- Lies between a small drone's frame plate and the 70 g battery strapped beneath it. Without the battery, the drone stands on it.
- Datum: centre of the middle screw pair, on the plate's underside; X forward.
- Six countersunk M2 screws lie loose in the plate at x = −17, 0 and 20, y = ±10, with 4.5 mm heads flush. They must not fall out while the plate is turned over and built up, yet a 1.3 mm hexagon key must still reach them.
- Two more such screws at x = −37, y = ±10 are fitted later and must stay open.
- The plate is 26.6 mm wide here and flat from x = −41 to 30, but for three windows, 16 mm wide, at x = −33.5 to −20.5, −13.5 to −3.5 and 3.5 to 16.5.
- Motor screw heads nearby stand 1.6 mm below the plate and should not touch flat ground.
- Full throttle pulls the battery away from the plate, against its strap, or drags it along, with about 2 N.
- Dust and grass; 2,000 a year.

The battery must not slide and the plate's edge must not cut it, so this is a soft, grippy sheet: rubber, die cut and stuck on. The plate's windows and the screw heads leave about 750 mm² for the glue, ample for 2 N. It is 2 mm thick, which keeps the 1.6 mm motor screw heads 0.4 mm off flat ground.

The six holes do the clever work. At 2.5 mm they pass the 1.3 mm key but not the 4.5 mm heads, so once the pad is on, the screws are captive and can still be held from below.

The width is the plate's own 26.6 mm. The length of 48 mm covers all six screws, with 4 mm of rubber beyond the front pair's centres and 7 mm beyond the rear pair's, and stops well short of the two screws that stay open. The corners are rounded to 3 mm so that they don't lift when the battery is pushed in.

The part in OpenSCAD (millimetres):

```openscad
// Battery pad, centred on the middle screw pair. Z = 0 is its lower face; the plate's underside is at Z = 2.
//
// The X constants count from the drone's own origin, 2.5 mm behind that pair.

$fn = 96;
eps = 0.01;

SIDES = [-1, 1];  // right, left
PAD_T = 2;
BATTERY_PAD_X = 2.5;
BATTERY_PAD_L = 48;
BATTERY_PAD_W = 26.6;
BATTERY_PAD_CORNER = 3;
KEY_HOLE = 2.5;  // in the pad, under the screws that it keeps in the plate
STACK = 20;
FC_X = 12.5;
ESC_X = -24.5;

// The four holes of a board whose middle is at x.
function square(x, pitch = STACK) =
    [for (a = SIDES, b = SIDES) [x + a * pitch / 2, b * pitch / 2]];

STACK_HOLES = concat(square(ESC_X), square(FC_X));
KEY_HOLES = [
    for (p = STACK_HOLES)
        if (abs(p[0] - BATTERY_PAD_X) < BATTERY_PAD_L / 2)
            [p[0] - BATTERY_PAD_X, p[1]]
];

module pad() {
    difference() {
        linear_extrude(height = PAD_T)
            offset(r = BATTERY_PAD_CORNER)
                offset(delta = -BATTERY_PAD_CORNER)
                    square([BATTERY_PAD_L, BATTERY_PAD_W], center = true);
        for (p = KEY_HOLES)
            translate([p[0], p[1], -eps])
                cylinder(h = PAD_T + 2 * eps, d = KEY_HOLE);
    }
}

pad();
```
